Two aluminium arms of a wheel fork need joining at their front ends, with their inner faces 66 mm apart; each is 25 mm thick and bored 8 mm. The same part carries a shock absorber outside each arm: the shock's eye is 14 mm wide, centred 67 mm from the fork's middle, and has a plain bush of 8 mm bore, 12 mm long, that rocks a few degrees under up to 1,190 N across the axis. The shocks must come off without disturbing the arms, the surroundings are dusty and sometimes damp, and one fork needs one of these, 600 a year.

Both ends are loaded as short cantilevers, and they are also the bushes' running surface. That asks for a strong steel that resists rust: 420 bar, bought hardened and tempered to 600 MPa yield.

The middle keeps the bar's 10 mm, and its shoulders at 33 mm from the middle set the arms' distance. Through the arms the ends are 8.02 mm, a press fit, up to 2 mm short of the outer face. From there they taper to 7.96 mm, which runs freely in the bushes.

The shock's force acts 11 mm from the end of the press seat: 1,190 × 11 / 49.5 = 264 MPa, less than half of yield. A groove 6 mm in diameter and 0.8 mm wide, just outside each eye, takes a clip, so a shock slides off once that is out. The groove lies beyond the load and sees no bending. Both ends are turned and then ground between centres; the rod is 156 mm long.

CAD program (CadQuery, mm):

```python
"""Tie rod."""

import cadquery as cq

LEAD = 0.5  # lead-in chamfer
TIGHT = 0.02  # the press seats are so much over the arms' bores
ARM_IN, ARM_T = 33, 25  # inner face from the wheel's middle; thickness
ARM_OUT = ARM_IN + ARM_T
SHOCK_Y = 67
EYE_W = 14
PIN_D = 8
PIN_END = 78
CLIP_GROOVE = 6
CLIP_SLOT = 0.8
CLIP_Y = SHOCK_Y + EYE_W / 2 + 0.1
TIE_ROD_D, PIN_PRESS, PIN_RUN = 10, PIN_D + TIGHT, PIN_D - 0.04
TIE_ROD_HALF = [
    (TIE_ROD_D, ARM_IN),
    (PIN_PRESS, ARM_IN),
    (PIN_PRESS, ARM_OUT - 2),
    (PIN_RUN, ARM_OUT - 1),
    (PIN_RUN, PIN_END - LEAD),
    (PIN_RUN - 2 * LEAD, PIN_END),
    (0, PIN_END),
]
TIE_ROD_SECTION = [(d, -z) for d, z in TIE_ROD_HALF[::-1]] + TIE_ROD_HALF


def groove(d, low, high, outside=2 * TIE_ROD_D):
    return cq.Workplane("XY", origin=(0, 0, low)).circle(outside / 2).circle(d / 2).extrude(high - low)


rod = (
    cq.Workplane("XZ")
    .polyline([(d / 2, z) for d, z in TIE_ROD_SECTION])
    .close()
    .revolve(360, (0, 0), (0, 1))
)
for z in (CLIP_Y, -CLIP_Y - CLIP_SLOT):
    rod = rod.cut(groove(CLIP_GROOVE, z, z + CLIP_SLOT))

result = rod
```
